- Closes the rear of a servo motor's frame, holds the rear bearing and carries the position encoder and its cover.
- Datum: the frame's rear face and the shaft's axis; z points rearward.
- Frame: cross-shaped outline 130 mm across with arms 80 wide; bore 121 H7, 6.5 deep; four M6 threads at radius 66, the first 30° above horizontal, then every 90°.
- Bearing sleeve: 52.08 outside, from z = -17 to +1.2, pressed in from the front.
- Encoder base: foot at z = 4.5, pilot 25.9 x 2, two M3 screws 35 to either side.
- Cover: joint at z = 10, spigot 92 x 5, four M4 screws at radius 52, 35° above and below horizontal; a tower 42 wide rises from it.
- The winding's guard, radius 40.6 to 42.3, reaches z = -2.
- Loads: 383 N across the bearing, 90 N rearward.
- IP67 at both joints. 20,000 a year.

Bearing, encoder and cover must share one axis, so a single A380 die casting carries all their seats and is turned from both sides.

- The plate is 4 mm thick beyond the cover's seat and follows the frame's outline.
- A 6 mm spigot centres it in the frame. Its groove is 1.53 mm deep for an O-ring of 2 mm cord.
- The bearing's boss projects 17 mm forward, inside the winding's guard. Its wall is about 4 mm, and a 3.3 mm floor behind the sleeve takes the 90 N.
- The web inside the cover's seat is 5.1 mm thick.
- The cover's screws lie outside its seal, so their threads are blind: a through hole would lead water into the motor. A boss behind each M3 thread gives it depth without a thicker web.
- The tower's foot is cored out to avoid a heavy lump in the casting.

The model, in CadQuery:

```python
"""Rear bracket."""

import math
import cadquery as cq

SQUARE = 130
ARM = 80  # width of each arm of the cross
CORNER_FLAT = 49  # where an arm's side meets the slanted flat in the corner
TIE_CIRCLE_R, TIE_ANGLE = 66, 30  # four M6 at each end of the frame
STOCK = 0.6  # left on die castings for machining
TIE_HOLE = 6.6
FRAME_X, FRAME_L = 14, 97
REAR_X = FRAME_X + FRAME_L
REAR_REGISTER = 121
SPIGOT_PLAY = 0.04
GROOVE_W = 2.65
GROOVE_DEPTH = 1.55
GROOVE_LAND = 1.2
REAR_BEARING, REAR_BEARING_X = (20, 47, 14, 28.6), 94.5  # 6204
REAR_LINER_D = 52
REAR_LINER_X = 94
REAR_LINER_FLOOR = 1.5
WAVE_H = 2.2
WAVE_X = REAR_BEARING_X + REAR_BEARING[2]
REAR_FLOOR_X = WAVE_X + WAVE_H + REAR_LINER_FLOOR
REAR_T, REAR_SPIGOT_L = 4, 6
COVER_X = 121
SEAT_R, SEAT_EAR_R = 50, 5.5
COVER_SCREW_R, COVER_SCREW_ANGLE = 52, 35
COVER_REGISTER = 92
TOWER_W = 42
ENCODER_PILOT_D = 26
BASE_X = 115.5
WING_R = 35


def polar(r, angle):
    return r * math.cos(math.radians(angle)), r * math.sin(math.radians(angle))


def mirrored(angle):
    """An angle in all four quarters."""
    return angle, 180 - angle, 180 + angle, 360 - angle


def outline(points):
    """A closed outline through (u, v) or (u, v, corner radius)."""
    corners = [p[:2] for p in points]
    sketch = cq.Sketch().polygon([*corners, corners[0]])
    for u, v, radius in (p for p in points if len(p) == 3):
        sketch = sketch.reset().vertices(cq.selectors.NearestToPointSelector((u, v, 0))).fillet(radius)
    return sketch.reset()


def turned(points):
    """A turned shape from half of its section, as (radius, z)."""
    return cq.Workplane("XZ").placeSketch(outline(points)).revolve(360, (0, 0, 0), (0, 1, 0))


def cones(points, top, bottom_r, top_r, height):
    """Upright cones that reach down from the height top."""
    cone = cq.Solid.makeCone(bottom_r, top_r, height)
    return cq.Workplane("XY", origin=(0, 0, top - height)).pushPoints(points).eachpoint(lambda loc: cone.moved(loc))


def spigot(register, root, tip):
    """A spigot from its root to its tip: O-ring groove and lead-in, as (radius, z)."""
    r, way = (register - SPIGOT_PLAY) / 2, math.copysign(1, tip - root)
    floor, near, far = register / 2 - GROOVE_DEPTH, root + way * GROOVE_LAND, root + way * (GROOVE_LAND + GROOVE_W)
    return [(r, root), (r, near), (floor, near), (floor, far), (r, far), (r, tip - way * 0.5), (r - 0.5, tip)]


def cross_points(outer=1.5, inner=2):
    """The outline of frame and rear plate, without fins."""
    quarter = [(SQUARE / 2, -ARM / 2, outer), (SQUARE / 2, ARM / 2, outer), (CORNER_FLAT, ARM / 2, inner), (ARM / 2, CORNER_FLAT, inner)]
    return [(x * c - y * s, x * s + y * c, r) for c, s in ((1, 0), (0, 1), (-1, 0), (0, -1)) for x, y, r in quarter]


COVER_SCREWS = [polar(COVER_SCREW_R, a) for a in mirrored(COVER_SCREW_ANGLE)]
WINGS = [(WING_R, 0), (-WING_R, 0)]
COVER_THREAD_L = 7.8
WING_THREAD_L = 6.5


def seat_outline(tower):
    """The round seat of the encoder cover with its four ears, and the foot of the tower up to that height."""
    return (
        cq.Sketch()
        .circle(SEAT_R)
        .push(COVER_SCREWS)
        .circle(SEAT_EAR_R)
        .reset()
        .push([(0, tower / 2)])
        .rect(TOWER_W, tower)
        .reset()
        .clean()
        .vertices()
        .filter(lambda v: abs(v.Y) > 1 and (abs(math.hypot(v.X, v.Y) - SEAT_R) < 0.01 or abs(v.Y - tower) < 0.01))
        .fillet(2)
        .reset()
    )


def rear_bracket_casting():
    face, top, pad = -STOCK, COVER_X - REAR_X + STOCK, BASE_X - REAR_X + STOCK
    tip, boss, floor = -REAR_SPIGOT_L - STOCK, REAR_LINER_X - REAR_X - STOCK, REAR_FLOOR_X - REAR_X - STOCK
    register, liner, cover, pilot = REAR_REGISTER / 2, REAR_LINER_D / 2, COVER_REGISTER / 2, ENCODER_PILOT_D / 2

    plate = cq.Workplane("XY", origin=(0, 0, face)).placeSketch(outline(cross_points())).extrude(REAR_T - face, taper=2.3)
    seat = cq.Workplane("XY", origin=(0, 0, REAR_T)).placeSketch(seat_outline(SQUARE / 2 - 0.4)).extrude(top - REAR_T, taper=2)
    # cores out the foot of the tower
    core = (
        cq.Workplane(cq.Plane(origin=(0, (SEAT_R + SQUARE / 2) / 2 - 1, top), xDir=(1, 0, 0), normal=(0, 0, -1)))
        .placeSketch(cq.Sketch().rect(TOWER_W - 8, 9).vertices().fillet(2.5).reset())
        .extrude(top - REAR_T, taper=4)
    )
    back = turned([(0, boss), (liner + 3.8, boss), (liner + 4.4, face, 1), (register - 4.5, face, 1), (register - 4, tip), (register + 0.5, tip), (register + 0.8, face), (register + 0.8, 1), (0, 1)])
    bore = turned([(0, boss), (liner - 0.3, boss), (liner - 0.9, floor, 1), (pilot - 0.4, floor), (pilot - 0.8, pad), (cover - 0.8, pad, 1), (cover - 0.4, top), (0, top)])
    return (
        plate.union(seat)
        .cut(core)
        .union(back)
        # bosses behind the blind threads
        .union(cones(COVER_SCREWS, face, 3.6, 3.8, 1.6))
        .union(cones(WINGS, face, 3.4, 3.7, 4.4))
        .cut(bore)
        # cored leads for the drill
        .cut(cones(COVER_SCREWS, top, 1.1, 1.5, COVER_THREAD_L - 1))
    )


REAR_SPIGOT = spigot(REAR_REGISTER, 0, -REAR_SPIGOT_L)
REAR_SEAT = [(REAR_LINER_D / 2 + 0.5, REAR_LINER_X - REAR_X), (REAR_LINER_D / 2, REAR_LINER_X - REAR_X + 0.5), (REAR_LINER_D / 2, REAR_FLOOR_X - REAR_X),
             (ENCODER_PILOT_D / 2, REAR_FLOOR_X - REAR_X), (ENCODER_PILOT_D / 2, BASE_X - REAR_X)]
COVER_SEAT = [(COVER_REGISTER / 2 + 0.45, COVER_X - REAR_X), (COVER_REGISTER / 2, COVER_X - REAR_X - 1), (COVER_REGISTER / 2, BASE_X - REAR_X)]

inside = REAR_REGISTER / 2 - 6
machined = turned([(SQUARE, 0), *REAR_SPIGOT, (inside, -REAR_SPIGOT_L), (inside, REAR_SEAT[0][1]), *REAR_SEAT, *COVER_SEAT[::-1], (SQUARE, COVER_X - REAR_X)])
cover_plane = cq.Workplane("XY", origin=(0, 0, COVER_X - REAR_X))
base_plane = cq.Workplane("XY", origin=(0, 0, BASE_X - REAR_X))

bracket = rear_bracket_casting().intersect(machined)
bracket = bracket.copyWorkplane(cover_plane).polarArray(TIE_CIRCLE_R, TIE_ANGLE, 360, 4).hole(TIE_HOLE)
bracket = bracket.copyWorkplane(cover_plane).pushPoints(COVER_SCREWS).hole(4, COVER_THREAD_L)
bracket = bracket.copyWorkplane(base_plane).pushPoints(WINGS).hole(3, WING_THREAD_L)

result = bracket
```
